- The body of a wheel on a 1.6 kg classroom robot. Students should see the drive through it.
- Centre: a 12.6 mm pilot on a 25.4 mm flange, with four 6-32 screws on a 19.56 mm circle. A 28 mm metal ring lies under the screw heads.
- Rim: a stretchy tyre whose groove is 3 mm wide and 119 mm across when free. It needs about 2 mm of stretch to grip.
- Torque: 2.35 N m when the motor stalls.
- Side load: 16 N at the tyre's edge, 63.5 mm from the centre, with the robot's weight on it; a fall adds shock.
- Used on dry indoor floors.
- Two are made a year.

Being able to see through it asks for a clear sheet, and cast acrylic is stiff and easy to rout. Routing leaves no heat stress round the holes, where a laser-cut edge could craze. A mould makes no sense for two pieces.

The disc is 121 mm across and 3 mm thick. It fills the tyre's groove and stretches it by 2 mm. The bore is 12.85 mm on the 12.6 mm pilot, and the screw holes are 3.8 mm for 3.5 mm screws. The screws therefore clamp without pressing on the hole edges, and friction on the flange carries the torque.

With 16 N sideways at the tyre's edge, the bending at the ring's edge is 16 x 49.5 = 792 N mm. Over a 28 mm width that is about 19 MPa, which acrylic can bear. A hard fall can multiply that stress, so it needs a test.

CAD program (CadQuery, mm):

```python
"""Wheel disc."""

import cadquery as cq

HUB_R = 19.56 / 2  # four screw holes round the bore
DISC_D, DISC_T, DISC_BORE, DISC_HOLE = 121, 3, 12.85, 3.8

d = DISC_D
thickness = DISC_T

disc = (
    cq.Workplane("XY")
    .circle(d / 2)
    .circle(DISC_BORE / 2)
    .polarArray(HUB_R, 45, 360, 4)
    .circle(DISC_HOLE / 2)
    .extrude(thickness)
)

result = disc
```
